Cables twist through the hollow joints of our robot and must be held still at the end of each free length. Design the support that holds them, one pattern for four places, 1,200 a year.

Measure from the joint axis and the flat mounting face. Two M4 threads lie on one radius, 36 and 46 mm out. The bundle sits in a rubber sleeve, Ø38 × 30 mm, parallel to the axis and centred 37 mm out and 100 mm above the face. Two 7.6 mm cable ties hold it, 7.5 mm above and below its middle.

At one place, Ø10 screw heads stand 40 mm from the axis, 22.5° either side of the bracket's radius. The harness can pull 200 N toward or away from the axis. The surroundings are dry but may be dusty.

An L-shaped bracket reaches the sleeve from two screws with a single bend. It is laser-cut from 4 mm S235 and zinc-plated.

The upright leg is 32 mm wide, and its inner face touches the sleeve 56 mm from the axis. Each tie passes through two closed slots round a 12 mm bridge, so it can't slide off the end.

The toe narrows to 18 mm near the axis. That leaves about 1 mm to the neighbouring screw heads, so the same piece fits all four places. The screw holes are drilled after bending because the outer one lies close to the bend.

The hardest-worked section is the toe beside the outer screw head: 200 × 98 / (32 × 4² / 6) = 230 MPa. S235 yields at 235 MPa, so 200 N is a true limit with little reserve.

CAD program (CadQuery, mm):

```python
"""Harness bracket. The joint's axis is Z; the harness is tied to the end of the upright leg."""

import cadquery as cq

CLEARANCE = {3: 3.4, 4: 4.5, 5: 5.5, 6: 6.6, 8: 9, 10: 11, 16: 18}

BRACKET_WIDTH, BRACKET_THICKNESS, BRACKET_TOE, BRACKET_LEG, BRACKET_HEIGHT, SLEEVE_HEIGHT = 32, 4, 30, 60, 118, 100  # toe and leg from the joint's axis; the leg bears 200 N sideways
BRACKET_HOLES, TOE_WIDTH, TOE_END = [(36, 0), (46, 0)], 18, 43  # at one place the toe lies between two screw heads
TIE_PLACES = (-7.5, 7.5)
TIE_SLOT = (11, 6)
TIE_BRIDGE = 12
TIE_SLOTS = [(side * (TIE_BRIDGE + TIE_SLOT[1]) / 2, SLEEVE_HEIGHT + z) for z in TIE_PLACES for side in (1, -1)]

t, heel = BRACKET_THICKNESS, BRACKET_LEG

bracket = (
    cq.Workplane("XZ")
    .polyline([(BRACKET_TOE, 0), (heel, 0), (heel, BRACKET_HEIGHT), (heel - t, BRACKET_HEIGHT), (heel - t, t), (BRACKET_TOE, t)])
    .close()
    .extrude(BRACKET_WIDTH / 2, both=True)
    .edges(cq.selectors.NearestToPointSelector((heel, 0, 0)))
    .fillet(2 * t)
    .edges(cq.selectors.NearestToPointSelector((heel - t, 0, t)))
    .fillet(t)
)

toe_sides = (
    cq.Workplane("XY")
    .pushPoints([(0, side * (TOE_WIDTH + BRACKET_WIDTH) / 2) for side in (1, -1)])
    .box(TOE_END, BRACKET_WIDTH, t, centered=(False, True, False))
)

tie_slots = (
    cq.Workplane("YZ", origin=(heel, 0, 0))
    .pushPoints(TIE_SLOTS)
    .rect(TIE_SLOT[1], TIE_SLOT[0])
    .extrude(-t)
    .edges("|X")
    .fillet(1.5)
)

screws = cq.Workplane("XY").pushPoints(BRACKET_HOLES).circle(CLEARANCE[4] / 2).extrude(BRACKET_THICKNESS + 1)

result = bracket.cut(toe_sides).cut(tie_slots).cut(screws)
```
